Four of these struts push up the platform of a 1,000 kg warehouse carrier, one near each corner. Each joins the pin of a lever below to the pin of a lug above.

- Pins: 20 mm, 100 mm apart.
- Each pin runs in a bought dry bush, 23 mm outside and 11.5 mm long in all, with a 30 by 1.5 mm flange as its thrust face. The lower flange faces the lever, the upper one the lug.
- Lever and lug leave a gap of 16 mm between their faces for strut and flanges.
- Load: 3.8 kN in compression with the rack off centre, and about 0.6 kN in tension when the 245 kg carrier is hoisted by its deck.
- The strut leans by up to 3.3 degrees during a stroke.
- All four must be equally long, or the platform rocks.
- 2,000 a year.

Strength hardly matters here. The rack pushes the strut, so its load goes from each bush straight into the waist, and the steel beside and beyond the hole carries next to nothing of it. A bush presses on 23 × 10 = 230 mm² of its eye, where 3.8 kN gives 17 MPa, and the waist has 26 × 12 = 312 mm², which gives 12 MPa. Hoisting pulls the strut, and then the (38 - 23) × 12 = 180 mm² beside a hole carry the 0.6 kN at 3 MPa. The bushes and the gap set the size.

I cut the strut from 12 mm S355 plate. That holds the 10 mm of bush behind its flange, and in the 16 mm gap it leaves 2 mm on each side, enough for the 1.5 mm flange and some play. The eyes are 38 mm across, so the 30 mm flange lies fully on steel, with 7.5 mm of wall round the bush. A 26 mm waist joins them through large radii.

Equal length is the real demand. A laser-cut hole is too rough for a pressed bush, so both eyes are reamed to 23 mm in one jig, which also fixes the 100 mm between them. Lead-ins on both faces let a bush go in from either side. Zinc plating protects the plate.

The model, in build123d:

```python
"""Lift link."""

from build123d import *

LEAD_IN = 0.5
LINK_L = 100
LINK_T = 12
LINK_R = 19
BUSH = (23, 11.5, 30, 1.5)  # PTFE-lined flanged bush, ISO 3547: outside, length, and its flange


def at_height(z, points):
    return [(x, y, z) for x, y in points]


def fitted_holes(points, d, thickness):
    """Reamed or bored holes through a plate, with a lead-in on both faces."""
    with Locations(*at_height(thickness, points), *[Pos(x, y) * Rot(180, 0, 0) for x, y in points]):
        CounterSinkHole(d / 2, d / 2 + LEAD_IN, thickness, 90)


length = LINK_L
boss = LINK_R
waist = 26
t = LINK_T
bore = BUSH[0]
rise = 0

with BuildPart() as part:
    with BuildSketch() as outline:
        with Locations((0, rise)):
            Rectangle(length, waist, align=(Align.MIN, Align.CENTER))
        with Locations((0, 0), (length, 0)):
            Circle(boss)
        fillet(outline.vertices().filter_by(lambda v: abs(abs(v.Y - rise) - waist / 2) < 0.01), min(boss, 20))
    extrude(amount=t)
    fitted_holes([(0, 0), (length, 0)], bore, t)

result = part.part
```
